This link joins the shoulder and elbow of a 20 kg robot, whose parallel axes are 780 mm apart. The datum is the shoulder reducer's output face: 150 mm across, with twelve M10 threads on a 118 mm circle. The elbow reducer's output faces the same way, 36 mm nearer the robot's middle: 112 mm across, twelve M8 on 88 mm. Their fixed cases begin 14 mm and 8 mm behind their own output faces. Peak torques are 2,500 N·m at the shoulder, 1,029 N·m at the elbow, and 2,450 N·m sideways when the robot swings. Three cables up to 16 mm thick enter on the shoulder axis and leave on the elbow axis, both on the outer side. Old grease from each reducer must reach the outside. To set zero, an 8 mm pin from each neighbouring link enters the arm's inner side on its centre line, between the two axes: 168 mm from the shoulder axis and 118 mm from the elbow axis. The arm works in splashes and glaze mist; 400 are needed yearly.

A closed box resists bending in both directions and hides the cables, so the arm is one cored sand casting. Ductile iron is over twice as stiff as aluminium in the same space. The walls are 6 mm with 1.5° of draft.

At its waist the box is about 150 x 95 mm. Even the full 2,500 N·m gives only about 25 MPa there. The shoulder hub is the harder place, because the sideways torque must spread from a round seat into flat walls. Six 8 mm ribs tie it to both walls and the sides. I estimate up to 160 MPa, to be checked with strain gauges.

The reducers bolt to webs 18 and 16 mm thick. Openings of 148 and 112 mm on the outer side support the core, admit the screws and pass the cables. The hub faces stop 1.5 and 4 mm short of the fixed cases. A drilled passage from each reducer seat leads old grease to the arm's end.

The model, in build123d:

```python
"""Lower arm. z runs up it from the shoulder axis (axis 2) to the elbow axis (axis 3).
y runs outward from the robot's middle; the datum, the shoulder reducer's output face, lies at y = 140."""

import math
from bisect import bisect
from collections import namedtuple
from functools import cache
from itertools import accumulate
from build123d import *

ARM_LENGTH = 780  # axis 2 to axis 3
UPRIGHT = Plane((0, 0, 0), (0, 0, 1), (0, 1, 0))  # for a lofted body that runs along z and is parted across y
PITCH = {3: 0.5, 4: 0.7, 5: 0.8, 6: 1, 8: 1.25, 10: 1.5, 12: 1.75, 16: 2}
TAP_DRILL = {3: 2.5, 4: 3.3, 5: 4.2, 6: 5, 8: 6.8, 10: 8.5, 12: 10.2}
CLEARANCE = {3: 3.4, 4: 4.5, 5: 5.5, 6: 6.6, 8: 9, 10: 11, 12: 13.5, 16: 17.5}
COUNTERBORE = {3: 6.5, 4: 8, 5: 10, 6: 11, 8: 15}
DRAFT, STOCK = 1.5, 3  # of sand castings
LEAD_IN = 0.5
ZERO_PIN = 8  # the setting pin that finds an axis' zero, through a reamed hole into a hole or slot of the next link
PORT_SCREW, PORT_PITCH, PORT_PLUG, PORT_SKIN = 10, 1, 8, 2  # a grease port's thread and pitch (DIN 158), the length of its taper plug (DIN 906), and how far the cast skin may stand over that
Holes = namedtuple("Holes", "face points kind size depth sunk fine", defaults=[0, 0])  # kind: tap, through tap, clear, drill, ream; fine: the pitch of a fine thread
Bore = namedtuple("Bore", "face steps")  # steps: (diameter, depth), narrowing
Flat = namedtuple("Flat", "face shape height")  # clears a circle or an outline down to the face
Undercut = namedtuple("Undercut", "face inner outer height")  # clears the back of a flange


def up(z, x=0, y=0):
    return Plane((x, y, z), (1, 0, 0), (0, 0, 1))


def near(y, x=0, z=0):
    return Plane((x, y, z), (1, 0, 0), (0, -1, 0))


def far(y, x=0, z=0):
    return Plane((x, y, z), (1, 0, 0), (0, 1, 0))


def polar(radius, angle):
    return radius * math.cos(math.radians(angle)), radius * math.sin(math.radians(angle))


def ring(circle, count, start=None):
    """Evenly spaced points on a bolt circle; without a start they straddle the x axis."""
    return [polar(circle / 2, (180 / count if start is None else start) + 360 * k / count) for k in range(count)]


def oblong(x0, y0, x1, y1, radius=0):
    return [(x0, y0, radius), (x1, y0, radius), (x1, y1, radius), (x0, y1, radius)]


def flipped(points):
    """The same points, seen from the other side."""
    return [(x, -y, *r) for x, y, *r in points]


def port(face, length=0):
    """A drilled grease passage and the thread at its mouth; without a length, a thread through a wall."""
    mouth, deep = face.offset(PORT_SKIN), PORT_SKIN + PORT_PLUG + 4
    if not length:
        return [Holes(mouth, [(0, 0)], "through tap", PORT_SCREW, deep, fine=PORT_PITCH)]
    return [Holes(mouth, [(0, 0)], "drill", PORT_SCREW - PORT_PITCH, PORT_SKIN + length), Holes(mouth, [(0, 0)], "tap", PORT_SCREW, deep, fine=PORT_PITCH)]


Cycloid = namedtuple("Cycloid", "carrier length case low flange head seat circle count screw out_circle out_count out_screw out_thread ratio")
REDUCER_2 = Cycloid(150, 74, 170, 14, 208, 22, 46, 190, 16, 8, 118, 12, 10, 21, 141)
REDUCER_3 = Cycloid(112, 62, 128, 8, 160, 18, 38, 145, 16, 6, 88, 12, 8, 17, 126)
CARRIER_2_Y = 140
ZERO_2_R = 168
ARM_PARTING, ARM_WALL = 160, 6
ARM_ROWS = [(s, x0, x1, y0, y1, 6, ARM_PARTING) for s, x0, x1, y0, y1 in (
    (-140, -140, 140, 130, 236), (8, -139, 140, 130, 236), (120, -104, 122, 130, 236), (210, -84, 108, 127, 232), (300, -73, 96, 121, 224),
    (400, -68, 87, 114, 213), (500, -67, 83, 107, 202), (600, -73, 84, 103, 193), (700, -85, 91, 102, 190), (775, -97, 97, 102, 190), (877, -97, 97, 102, 190))]
ARM_ENDS = dict(start=(140, "z"), end=(97, "z"), at=UPRIGHT)
CARRIER_3_Y = 104
Hub = namedtuple("Hub", "along reducer face seat web cap pad opening cap_d")
SHOULDER_HUB = Hub(0, REDUCER_2, 127.5, CARRIER_2_Y, 158, 238, 184, 148, 184)
ELBOW_HUB = Hub(ARM_LENGTH, REDUCER_3, 100, CARRIER_3_Y, 120, 192, 144, 112, 144)
HUBS = (SHOULDER_HUB, ELBOW_HUB)
CAP_T = 2.66
HUB_RIBS, HUB_RIB_T = (30, 90, 150, 210, 270, 330), 8  # tie the shoulder hub to both walls and the sides: angles from the arm's line
OUTLET_ANGLES, OUTLET_R = (150, 0), (140, 100)  # old grease of reducers 2 and 3 leaves through the webs, at the arm's two ends
HOLDERS = [(230, 229), (620, 191)]  # places of the holders that keep the cables off the walls: along the arm, and the seat of the screw's head
HOLDER_WALL = 11
LUG_ALONG, LUG_Y, MARK_Y = 197, 117, 96
MARK_PAD = [(-62, -104, 8), (-66, -134, 8), (0, -150, 120), (66, -134, 8), (62, -104, 8), (0, -112, 120)]  # from axis 3
HUB_FACES = [Flat(near(h.face, 0, h.along), h.pad + 4, 6) for h in HUBS]
HUB_BORES = [Bore(near(h.face, 0, h.along), [(h.reducer.carrier, h.seat - h.face)]) for h in HUBS]
HUB_WEBS = [Flat(far(h.web, 0, h.along), h.opening - 4, 6) for h in HUBS]
CAP_FACES = [Flat(far(h.cap, 0, h.along), h.cap_d + 6, 6) for h in HUBS]
CARRIER_HOLES = [Holes(far(h.web, 0, h.along), ring(h.reducer.out_circle, h.reducer.out_count), "clear", h.reducer.out_screw, h.web - h.seat) for h in HUBS]
SUMP_REACH = 29
SUMPS = [Flat(near(h.web - 4.5, 0, h.along).rotated((0, angle, 0)), oblong(-11, -11, 11, SUMP_REACH, 10), h.web - 4.5 - h.seat) for h, angle in zip(HUBS, OUTLET_ANGLES)]
OUTLETS = [port(Plane((x, (h.seat + h.web) / 2, h.along + z), (0, 1, 0), (x, 0, z)), r + 3 - SUMP_REACH) for h, r, angle in zip(HUBS, OUTLET_R, OUTLET_ANGLES) for z, x in [polar(r, angle)]]
ARM_EARTH_TAPS = [Holes(web.face, [spot], "tap", 6, 10) for web, spot in zip(HUB_WEBS, ((-20, 8), (-20, -16)))]
HOLDER_SPOTS = [Flat(far(y, 0, along), 16, 6) for along, y in HOLDERS]
HOLDER_SCREW_HOLES = [Holes(spot.face, [(0, 0)], "clear", 6, HOLDER_WALL + 1) for spot in HOLDER_SPOTS]
CAP_HOLES = [Holes(up(CAP_T), ring(h.cap_d - 16, 8), "clear", 5, CAP_T) for h in HUBS]
CAP_TAPS = [Holes(face.face, holes.points, "through tap", 5, 14) for face, holes in zip(CAP_FACES, CAP_HOLES)]
LUG_FACE = Flat(near(LUG_Y, 0, LUG_ALONG), 76, 6)
LUG_TAP = Holes(LUG_FACE.face, [(0, 6)], "through tap", 8, 24)
ZERO_2_SLOT = Flat(near(LUG_Y + 3), oblong(-ZERO_PIN / 2, ZERO_2_R - 8, ZERO_PIN / 2, ZERO_2_R + 19, 3.5), 3)
MARK_FACE = Flat(near(MARK_Y, 0, ARM_LENGTH), oblong(-90, -170, 90, -88, 10), 6)
MARK_TAPS = Holes(MARK_FACE.face, [polar(133, -90 + a) for a in (-24, -6, 11, 25)], "through tap", 6, 20)  # for a stop block that a user may add to axis 3
ZERO_3_R = 118
ZERO_3_SLOT = Flat(near(MARK_Y + 3, 0, ARM_LENGTH), oblong(-ZERO_PIN / 2, -ZERO_3_R - 24, ZERO_PIN / 2, 10 - ZERO_3_R, 3.5), 3)
DRAINS = Holes(near(SHOULDER_HUB.face), [polar(116, -90 + a) for a in (-60, 0, 60)], "drill", TAP_DRILL[8], 28)  # at the arm's low end
DRAIN_BOSS, DRAIN_BOSS_Y = 14, 236  # flat bosses on the far wall, where the drill starts and a fixture screw's head sits
FAR_HOLES = [Holes(far(y, 0, along), flipped(h.points), "drill", TAP_DRILL.get(h.size, h.size), depth)
             for h, y, along, depth in ((DRAINS, DRAIN_BOSS_Y, 0, 30), (LUG_TAP, 234, LUG_ALONG, 16), (MARK_TAPS, 193, ARM_LENGTH, 16))]


def outline(points, plane=Plane.XY):
    """A polygon; a point's third number rounds that corner."""
    turn = sum(a[0] * b[1] - b[0] * a[1] for a, b in zip(points, [*points[1:], points[0]]))
    with BuildSketch() as sketch:
        Polygon(*[p[:2] for p in (points if turn > 0 else points[::-1])], align=None)
        for x, y, *radius in points:
            if any(radius):
                fillet(sketch.vertices().sort_by_distance((x, y, 0))[0], radius[0])
    return plane * sketch.sketch.face()


def disc(diameter, plane=Plane.XY):
    return Face(Wire.make_circle(diameter / 2, plane))


def spin(points, plane=Plane.XY, mode=Mode.ADD):
    """Revolves a half section (radius, height) about the plane's z axis."""
    section = outline(points, Plane(plane.origin, plane.x_dir, -plane.y_dir))
    revolve(section, Axis(plane.origin, plane.z_dir), mode=mode)


def draw(face, ahead, behind=0, draft=DRAFT, mode=Mode.ADD):
    """Extrudes an outline with draft, to both sides of its plane."""
    extrude(face, ahead, taper=draft, mode=mode)
    if behind:
        extrude(-face, behind, taper=draft, mode=mode)


def drilled_depth(holes):
    """How far a hole's full diameter goes: a blind one is drilled on under its tap or reamer."""
    return holes.depth + {"tap": 2 * PITCH.get(holes.size, 0), "ream": 1}.get(holes.kind, 0)


def drill_size(holes):
    if holes.kind == "ream":
        return round(holes.size) - 0.2
    if holes.fine:
        return holes.size - holes.fine
    return {"tap": TAP_DRILL, "through tap": TAP_DRILL, "clear": CLEARANCE}.get(holes.kind, {}).get(holes.size, holes.size)


def cutters(feature):
    """The room that a machined feature takes."""
    with BuildPart() as room:
        if isinstance(feature, Flat):
            extrude(outline(feature.shape) if isinstance(feature.shape, list) else disc(feature.shape), feature.height)
        elif isinstance(feature, Undercut):
            spin(oblong(feature.inner / 2, 0, feature.outer / 2, feature.height))
        elif isinstance(feature, Bore):
            mouth, top = feature.steps[0][0] / 2, -LEAD_IN
            points = [(0, 0), (mouth + LEAD_IN, 0)]
            for diameter, depth in feature.steps:
                points += [(diameter / 2, top), (diameter / 2, -depth)]
                top = -depth
            spin([*points, (0, top)])
        else:
            r, bottom = drill_size(feature) / 2, drilled_depth(feature)
            wide = r if feature.kind in ("clear", "drill") else feature.size / 2
            sunk = [(COUNTERBORE[feature.size] / 2, 0), (COUNTERBORE[feature.size] / 2, -feature.sunk)] if feature.sunk else []
            if feature.kind in ("tap", "ream"):
                end = [(wide, -feature.depth), (r, -feature.depth), (r, -bottom), (0, -bottom - 0.6 * r)]
            else:
                end = [(wide, -bottom), (0, -bottom - 0.6 * r * (feature.kind == "drill"))]
            spin([(0, 0), *sunk, (wide, -feature.sunk), *end])
    return [feature.face.location * Pos(*point) * room.part.solid() for point in getattr(feature, "points", [(0, 0)])]


def machine(*features):
    """Cuts the features of one set-up."""
    if features:
        add([room for feature in features for room in cutters(feature)], mode=Mode.SUBTRACT)


def cross_section(x, y0, y1, z0, z1, n, mid, slope, side):
    """The outline across X at x: y0 to y1 wide at height mid, z0 to z1 high. n: 2 an ellipse, 3 full, 6 nearly square; (above, below) if they differ. Both halves lean in from mid by slope, the draft."""
    y, half, edges = (y0 + y1) / 2, (y1 - y0) / 2, []
    for high, power in zip((z1 - mid, z0 - mid), n if isinstance(n, tuple) else (n, n)):
        if abs(high) < 1e-6:
            edges.append(Edge.make_line((x, y1, mid), (x, y0, mid)))
            continue
        lean = min(slope * abs(high), 0.6 * half)
        turns = [k * math.pi / 400 for k in range(401)]
        rise = [abs(math.sin(t)) ** (2 / power) if 0 < k < 400 else 0 for k, t in enumerate(turns)]
        fine = [Vector(x, y + (half - lean * r) * math.copysign(abs(math.cos(t)) ** (2 / power), math.cos(t)), mid + high * r) for t, r in zip(turns, rise)]
        run = [0, *accumulate((b - a).length for a, b in zip(fine, fine[1:]))]
        spots = [(bisect(run, s := run[-1] * k / 12) - 1, s) for k in range(1, 12)]
        points = [fine[0], *(fine[i] + (fine[i + 1] - fine[i]) * ((s - run[i]) / (run[i + 1] - run[i])) for i, s in spots), fine[-1]]
        ways = [Vector(0, -lean, way * high).normalized() * (run[-1] / 12) for way in (1, -1)]
        edges.append(Edge.make_spline(points, ways, parameters=list(range(13)), scale=False))
    return Wire([edges[side < 0], Edge.make_line((x, y0, mid), (x, y1, mid))] if side else edges)


def rounded(s, depth, how):
    """Rows that close the end s over depth: a "dome", a barrel about "y" or "z" (which narrows at its tip, for draft), or "flat" with an edge of that radius."""
    x, y0, y1, z0, z1, n, mid = s
    y, out = (y0 + y1) / 2, []
    for f in (0.12, 0.2, 0.3, 0.4, 0.5, 0.6, 0.7, 0.8, 0.87, 0.93, 0.97, 0.99, 1):
        fy, fz = {"dome": (f, f), "y": (1, f), "z": (f, 1 - (1 - f) ** 4 * 1.3), "flat": (1, 1)}[how]
        edge = abs(depth) * (1 - f) * (how == "flat")
        out.append((x + depth * (1 - math.sqrt(1 - f * f)), y + (y0 - y) * fy + edge, y + (y1 - y) * fy - edge, mid + (z0 - mid) * fz + edge, mid + (z1 - mid) * fz - edge, n, mid))
    return out


def even(rows):
    """Rows at even steps, on curves that pass through the given ones and never overshoot them: a loft through uneven sections bulges."""
    flat = [(*r[:5], *(r[5] if isinstance(r[5], tuple) else (r[5], r[5])), r[6]) for r in rows]
    steps = [math.hypot(b[0] - a[0], max(abs(v - u) for u, v in zip(a[1:5], b[1:5]))) for a, b in zip(flat, flat[1:])]
    rates = [[(v - u) / h for u, v in zip(a, b)] for a, b, h in zip(flat, flat[1:], steps)]
    slopes = [rates[0], *([2 * p * q / (p + q) if p * q > 0 else 0 for p, q in zip(a, b)] for a, b in zip(rates, rates[1:])), rates[-1]]
    out, count = [], min(max(round(sum(steps) / 15), 20), 40)
    for i in range(count):
        s, k = i * sum(steps) / (count - 1), 0
        while k < len(steps) - 1 and s > steps[k]:
            s, k = s - steps[k], k + 1
        t, h = s / steps[k], steps[k]
        r = [(1 + 2 * t) * (1 - t) ** 2 * a + t * (1 - t) ** 2 * h * p + t * t * (3 - 2 * t) * b + t * t * (t - 1) * h * q for a, b, p, q in zip(flat[k], flat[k + 1], slopes[k], slopes[k + 1])]
        out.append((*r[:5], (r[5], r[6]), r[7]))
    return out


def laid(rows, wall, start, end, past):
    rows = [(*r[:5], r[5] if len(r) > 5 else 2.5, r[6] if len(r) > 6 else (r[3] + r[4]) / 2) for r in rows]
    if wall:
        slope = lambda k, i: (rows[min(k + 1, len(rows) - 1)][i] - rows[max(k - 1, 0)][i]) / (rows[min(k + 1, len(rows) - 1)][0] - rows[max(k - 1, 0)][0])
        rows = [(r[0], *(r[i] + wall * math.hypot(1, slope(k, i)) * (1 if i % 2 else -1) for i in range(1, 5)), *r[5:]) for k, r in enumerate(rows)]
    for way, how in ((1, start), (-1, end)):
        first, rest = (rows[0], rows[1:]) if way > 0 else (rows[-1], rows[-2::-1])
        first = (first[0] + way * (wall if how else -past * bool(wall)), *first[1:])
        rows = ((rounded(first, way * max(how[0] - wall, 1), how[1]) if how else [first]) + rest)[::way]
    return even(rows)


def body(rows, wall=0.0, start=None, end=None, side=0, past=1.0, draft=1.5, at=Plane.XY):
    """A smooth solid along X through rows (x, y0, y1, z0, z1, n, mid); n and mid may be left off; mid = z0 (a flat bottom) is for solid bodies with square or dome ends only.
    start, end: (depth, "dome", "y", "z" or "flat") closes that end inside the first or last x, round or with an edge radius, and the next row lies further in than depth; None cuts it square and leaves it open.
    With wall: the room inside, which runs past an open end. side: 1 or -1 gives only what lies above or below mid; a room then reaches 1 past it, so that a half shell is the one less the other. at: where X, Y and Z lie."""
    rows = [(*r[:6], r[6] - side * bool(wall)) for r in laid(rows, wall, start, end, past)]
    near = [(rows[max(k - 1, 0)], rows[min(k + 1, len(rows) - 1)]) for k in range(len(rows))]
    steep = [min(math.hypot(1, max(abs(b[1] - a[1]), abs(b[2] - a[2])) / (b[0] - a[0])), 4) for a, b in near]
    return Solid.make_loft([at * cross_section(*r, math.tan(math.radians(draft)) * s, side) for r, s in zip(rows, steep)])


@cache
def arm_skin():
    with BuildPart() as skin:
        add(body(ARM_ROWS, **ARM_ENDS))
        for hub in HUBS:
            r, cap = hub.pad / 2, hub.cap_d / 2
            spin([(0, hub.face - STOCK), (r - 1, hub.face - STOCK, 2), (r + 2, hub.face + 22), (cap + 3, hub.cap - 14), (cap, hub.cap + STOCK, 2), (0, hub.cap + STOCK)], far(0, 0, hub.along))
            recess = hub.reducer.carrier / 2 - STOCK
            spin([(0, hub.face - 9), (recess + 0.5, hub.face - 9), (recess - 0.5, hub.seat - STOCK), (0, hub.seat - STOCK)], far(0, 0, hub.along), Mode.SUBTRACT)
        draw(outline(oblong(-19, -40, 19, 30, 18), near(134, 0, LUG_ALONG)), 134 - LUG_Y + 2, draft=8)  # lug for a buffer that a user may add to axis 2
        draw(outline(MARK_PAD, near(116, 0, ARM_LENGTH)), 116 - MARK_Y + 2, draft=3)  # zero mark pad of axis 3
        top = ARM_LENGTH + OUTLET_R[1]
        draw(outline(oblong(-12, top - 30, 12, top + 1.3, 3), near(ARM_PARTING)), ARM_PARTING - ELBOW_HUB.face - 2, 20)  # boss of the elbow's grease outlet
        with BuildSketch(near(DRAIN_BOSS_Y)):
            with Locations(*DRAINS.points):
                Circle(DRAIN_BOSS / 2)
        extrude(amount=14, taper=-10)
    return skin.part


@cache
def arm_room():
    """The lower arm's core."""
    with BuildPart() as room:
        add(body(ARM_ROWS, ARM_WALL, **ARM_ENDS))
        for hub in HUBS:
            axis, r, opening = far(0, 0, hub.along), hub.reducer.carrier / 2, hub.opening / 2
            spin([(0, hub.face), (r + 12, hub.face), (r + 9, hub.seat + 8), (opening - 4, hub.web + STOCK), (0, hub.web + STOCK)], axis, Mode.SUBTRACT)
            spin([(0, hub.cap - 13), (opening + 17, hub.cap - 13), (opening + 22, hub.cap + 2), (0, hub.cap + 2)], axis, Mode.SUBTRACT)
            spin([(0, hub.cap - 20), (opening, hub.cap - 20), (opening, hub.cap + STOCK), (opening - 3, hub.cap + 45), (0, hub.cap + 45)], axis)
        draw(outline(oblong(-14, -12, 14, 24, 10), near(139, 0, LUG_ALONG)), 12, draft=-10, mode=Mode.SUBTRACT)
        for angle in HUB_RIBS:
            rib = oblong(-HUB_RIB_T / 2, SHOULDER_HUB.opening / 2 + 3, HUB_RIB_T / 2, 240, 2)
            extrude(Rot(0, angle, 0) * outline(rib, near(SHOULDER_HUB.face)), SHOULDER_HUB.face - SHOULDER_HUB.cap, mode=Mode.SUBTRACT)
        for hub, reach, angle in zip(HUBS, OUTLET_R, OUTLET_ANGLES):  # the rib that a grease outlet is drilled through
            rib = Pos(0, 0, hub.along) * Rot(0, angle, 0) * outline(oblong(-9, hub.opening / 2 - 10, 9, reach), near(hub.face))
            extrude(rib, hub.face - hub.web - 1, mode=Mode.SUBTRACT)
        for along, y in HOLDERS:
            draw(outline(oblong(-22, -10, 22, 10, 5), far(y - HOLDER_WALL, 0, along)), HOLDER_WALL - 1, draft=-10, mode=Mode.SUBTRACT)
    return room.part


@cache
def arm_casting():
    with BuildPart() as casting:
        add(arm_skin())
        add(arm_room(), mode=Mode.SUBTRACT)
    return casting.part


with BuildPart() as arm:
    add(arm_casting())
    machine(*HUB_FACES, *HUB_BORES, *SUMPS, LUG_FACE, LUG_TAP, ZERO_2_SLOT, MARK_FACE, MARK_TAPS, ZERO_3_SLOT)
    machine(*CAP_FACES, *HUB_WEBS, *CARRIER_HOLES, *ARM_EARTH_TAPS, *CAP_TAPS, *HOLDER_SPOTS, *HOLDER_SCREW_HOLES, DRAINS, *FAR_HOLES, *OUTLETS[0], *OUTLETS[1])

result = arm.part
```
